In the wheel drive of a floor robot, this part takes the torque from one acetal gear to the next and runs loose on a fixed 2 mm steel pin. Heights count from the start of the first mesh. The driver, 11 teeth of module 0.75 with +0.3 profile shift, lies 15 mm away and ends at 3.6 mm. The driven gear, 20 teeth of module 1, lies 16 mm away, from 3.7 to 7.9 mm, with an 8 mm hub below it. Stage ratios are 28:11 and 20:11. Bosses of 4.4 mm round the pin end at 0.65 mm from below and at 6.25 mm from above; the cover's inside is at 8.3 mm. The driven gear takes up to 0.5 N m at about 90 rpm. The box is closed and lightly greased, and 100,000 gears are needed a year.

Both neighbours are acetal, so I choose nylon: unlike plastics wear each other less. Wheel and pinion are one moulding, so the torque of 0.5 x 11/20 = 0.275 N m crosses no joint.

The wheel has 28 teeth of module 0.75 on a 3.4 mm face, the pinion 11 of module 1. The pinion is the critical one. It passes on 0.5 / 0.010 = 50 N over a 4.2 mm mesh, about 50 / (4.2 x 1 x 0.4) = 30 MPa at the root. A profile shift of +0.3 thickens these few teeth and reduces undercut, and all roots are fully rounded.

The bosses reach into the gear: a dish 16 mm wide and 0.8 mm deep below, and a 5 mm cup 2 mm deep above. That leaves 0.3 mm of end play without adding height. The 2.2 mm bore turns freely on the pin.

The model, in FreeCAD:

```python
"""Third gear. The first mesh starts at z = 6.6, so z is 6.6 more than the heights in the brief."""

import math
import FreeCAD as App
import Part
from FreeCAD import Vector

STAGES = [(0.5, 12, 44, 14), (0.5, 13, 43, 14), (0.75, 11, 28, 15), (1, 11, 20, 16)]  # module, pinion, wheel, centre distance: 56 to 1
LAYERS = [(1.9, 3.7), (4, 6.3), (6.6, 10), (10.3, 14.5)]  # at 0.5 N m the last two stages bear about 30 MPa at their roots
SHIFT, BACKLASH = 0.3, 0.16  # the pinions' profile shift
GEAR_DISH, PINION_CUP = 0.8, 2  # the posts reach this far into the gears
SIDES = (-1, 1)


def polar(r, angle):
    return Vector(r * math.cos(math.radians(angle)), r * math.sin(math.radians(angle)), 0)


PRESSURE = math.radians(20)
involute = lambda a: math.tan(a) - a


def teeth(module, count, shift, gap_ahead=False):
    """An involute spur gear of 20 degrees with fully rounded roots. A tooth points along +x, or a gap along -x."""
    pitch, step = module * count / 2, 360 / count
    base, tip, root = pitch * math.cos(PRESSURE), pitch + module * (0.95 + shift), pitch - module * (1.25 - shift)
    half = lambda r: math.degrees((math.pi / 2 + 2 * shift * math.tan(PRESSURE) - BACKLASH / 2) / count + involute(PRESSURE) - involute(math.acos(min(base / r, 1))))
    foot = max(base, root + module / 3)
    edges = []
    for middle in (k * step + gap_ahead * (180 + step / 2) for k in range(count)):
        rise, fall = [[polar(r, middle + way * half(r)) for r in (foot, (foot + tip) / 2, tip)] for way in SIDES]
        edges += [
            Part.Arc(*rise).toShape(),
            Part.LineSegment(rise[2], fall[2]).toShape(),
            Part.Arc(fall[2], fall[1], fall[0]).toShape(),
            Part.Arc(fall[0], polar(root, middle + step / 2), polar(foot, middle + step - half(foot))).toShape(),
        ]
    return Part.Face(Part.Wire(edges))


def wheel_teeth(stage):
    """A stage's wheel, with the shift that its pinion leaves at their centre distance."""
    module, pinion, wheel, centre = stage
    working = math.acos(module * (pinion + wheel) / 2 * math.cos(PRESSURE) / centre)
    return teeth(module, wheel, (pinion + wheel) * (involute(working) - involute(PRESSURE)) / (2 * math.tan(PRESSURE)) - SHIFT, True)


def pad(face, z0, z1):
    return face.translated(Vector(0, 0, z0)).extrude(Vector(0, 0, z1 - z0))


def disc(d, z0, z1):
    return Part.makeCylinder(d / 2, z1 - z0, Vector(0, 0, z0))


def countersink(face, head, clear):
    depth = (head - clear + 0.2) / 2
    return Part.makeCone(head / 2, head / 2 - depth, depth, Vector(0, 0, face))


k = 2

(module, _, count, _), (low, high), top = STAGES[k], LAYERS[k], LAYERS[k + 1][1] + 0.2
gear = pad(wheel_teeth(STAGES[k]), low, high)
gear = gear.fuse(pad(teeth(*STAGES[k + 1][:2], SHIFT), high, top)).removeSplitter()
gear = gear.cut(disc(module * count - 5, low, low + GEAR_DISH))
gear = gear.cut(disc(5, top - PINION_CUP, top))
gear = gear.cut(disc(2.2, low, top))
gear = gear.cut(countersink(low + GEAR_DISH, 2.6, 2.2))

result = gear.removeSplitter()
Part.show(result)
```
